- Job: leads the encoder cable out of a servo motor's rear cover, flat along its side.
- Datum: the centre of the wire hole (8.2 mm clear) in the cover's flat metal seat. The cable leaves toward −x, 5.1 mm above the metal.
- Two M2.5 × 8 screws, at (8.2, 0) and (−8.2, −9.6), in threads 4.5 mm deep.
- The cable's rubber grommet has a neck 3.6 mm long with a round top of 4.3 mm radius. Behind it are ears, 10.3 mm wide and 2 mm long, that take the cable's pull.
- Fifteen thin wires turn down into the hole behind the grommet.
- Seals on 1.5 mm foam, which must be held at 1 mm.
- Room: up to 12 mm above the metal, y from −17 to 14.
- Spray, near 95 °C; 20,000 a year.

With one screw in line with the cable and the other off to the side, the outlet becomes a narrow block with one ear. The block is 14 mm wide and runs from x = −8.5 to 12.8. With the nose round the cable it stands 10.4 mm above the metal.

The in-line screw sits in a well sunk through the block, over 3.2 mm of plastic. Solid plastic beside the well would sink as it cools, so two slots core it out. The ear for the second screw is also 3.2 mm thick. Both have holes for pressed-in brass sleeves, because nylon would creep under the screws at 95 °C.

Feet 1 mm high under the nose and ear, with the sleeve in the well, stand on the metal and set the foam's squeeze. The mouth is 0.2 mm tight on the grommet's neck, and its wall holds the grommet's ears. Behind it the room is 11.2 mm wide, with walls of about 1.4 mm.

It is moulded in flame-retardant PA6 with 30% glass, parting at the gasket face.

CAD program (build123d, mm):

```python
"""Feedback outlet. x and y start at the centre of the wire hole; z = 0 is the gasket face, 1 mm above the cover's metal."""

import math
from build123d import *

CABLE_Z = 4.1
OUTLET_H = 9.3
OUTLET_WALL = 1.5
EAR_T = 3.2
MOUTH_R, NOSE_R, NOSE_L = 4.1, 5.3, 2
FEEDBACK_FRONT = -8.5
FEEDBACK_BACK = 12.8
FEEDBACK_W = 14
FEEDBACK_SCREWS, FEEDBACK_WELL, FEEDBACK_EAR_R = [(8.2, 0), (-8.2, -9.6)], 5.6, 4.6
OUTLET_GAP = 1
PAD_PLAY = 0.1
SLEEVE_D = 3.8
SLEEVE_FIT = 0.08


def outline(corners, plane=Plane.XY):
    """A polygon of (x, y) and (x, y, corner radius)."""
    with BuildSketch() as sketch:
        Polygon(*[c[:2] for c in corners], align=None)
        for radius in sorted({c[2] for c in corners if len(c) > 2}):
            spots = [c for c in corners if c[2:] == (radius,)]
            fillet([v for v in sketch.vertices() if any(math.dist((v.X, v.Y), c[:2]) < 1e-4 for c in spots)], radius)
    face = sketch.face()
    return plane * (face if face.normal_at().Z > 0 else -face)


def section(corners):
    """Half a section in (radius, z), to be revolved about z."""
    return outline(corners, Plane.XZ)


def box_corners(x0, x1, half_w, r0, r1=None):
    return [(x0, -half_w, r0), (x1, -half_w, r1 or r0), (x1, half_w, r1 or r0), (x0, half_w, r0)]


def slope(depth, angle):
    return depth * math.tan(math.radians(angle))


def bores(spots, d, z0, z1, taper=0):
    """Holes or pins along z, of diameter d at z0."""
    with BuildPart() as pin:
        revolve(section([(0, z0), (d / 2, z0), (d / 2 - slope(abs(z1 - z0), taper), z1), (0, z1)]), axis=Axis.Z)
    return [Pos(*spot) * pin.part for spot in spots]


LEAN = 0.15


def arch(r, x, foot=0):
    """A round top about the cable on two legs, across x; a foot takes them down through the gasket's thickness."""
    with BuildSketch(Plane.YZ.offset(x)) as shape:
        with BuildLine():
            ThreePointArc((r, CABLE_Z), (0, CABLE_Z + r), (-r, CABLE_Z))
            Polyline((-r, CABLE_Z), (-r - LEAN, 0), (r + LEAN, 0), (r, CABLE_Z))
        make_face()
        if foot:
            Rectangle(2 * (r + LEAN), foot, align=(Align.CENTER, Align.MAX))
    return shape.sketch


def nose(front):
    with BuildPart() as bridge:
        extrude(arch(NOSE_R, front - NOSE_L, OUTLET_GAP), amount=NOSE_L, dir=(1, 0, 0))
        extrude(arch(NOSE_R, front), amount=OUTLET_WALL - 0.2, dir=(1, 0, 0))
    return bridge.part


def mouth(front):
    """The way for the grommet through an outlet's nose and wall."""
    with BuildPart() as way:
        extrude(arch(MOUTH_R, front - NOSE_L, OUTLET_GAP), amount=NOSE_L + OUTLET_WALL + 1, dir=(1, 0, 0))
    return way.part


def feedback_room():
    back = FEEDBACK_SCREWS[0][0] - FEEDBACK_WELL / 2 - 1.1
    with BuildPart() as room:
        extrude(outline(box_corners(FEEDBACK_FRONT + OUTLET_WALL, back, FEEDBACK_W / 2 - OUTLET_WALL + 0.1, 0.7, 1.5)), amount=OUTLET_H - OUTLET_WALL + 0.2, taper=1.5)
        fillet(room.faces().sort_by(Axis.Z)[-1].edges(), 0.4)
    return room.part


def feedback_pockets():  # core out the block beside the screw well
    with BuildPart() as pockets:
        with BuildSketch():
            with Locations((FEEDBACK_SCREWS[0][0], 0)), GridLocations(0, FEEDBACK_WELL + 3.8, 1, 2):
                SlotOverall(4.4, 1.6)
        extrude(amount=OUTLET_H - OUTLET_WALL - 0.5, taper=1)
    return pockets.part


def ear_corners():
    (x, y), r = FEEDBACK_SCREWS[1], FEEDBACK_EAR_R
    return [(x - r, y - r, r - 0.1), (x + r, y - r, r - 0.1)]


(x, _), half = FEEDBACK_SCREWS[1], FEEDBACK_W / 2
with BuildPart() as outlet:
    extrude(outline(box_corners(FEEDBACK_FRONT, FEEDBACK_BACK, half, 1.6, 4)), amount=OUTLET_H, taper=2.5)
    fillet(outlet.faces().sort_by(Axis.Z)[-1].edges(), 1)
    add(nose(FEEDBACK_FRONT))
    extrude(outline([*ear_corners(), (x + FEEDBACK_EAR_R, 1 - half), (x - FEEDBACK_EAR_R, 1 - half, 1)]), amount=EAR_T)
    add(feedback_room(), mode=Mode.SUBTRACT)
    add(feedback_pockets(), mode=Mode.SUBTRACT)
    add(mouth(FEEDBACK_FRONT), mode=Mode.SUBTRACT)
    add(bores(FEEDBACK_SCREWS[:1], FEEDBACK_WELL, OUTLET_H, EAR_T, 1.5), mode=Mode.SUBTRACT)
    extrude(outline([*ear_corners(), (x + FEEDBACK_EAR_R, -half - PAD_PLAY), (x - FEEDBACK_EAR_R, -half - PAD_PLAY)]), amount=-OUTLET_GAP)  # the ear's foot
    add(bores(FEEDBACK_SCREWS, SLEEVE_D - SLEEVE_FIT, -OUTLET_GAP, EAR_T), mode=Mode.SUBTRACT)

result = outlet.part
```
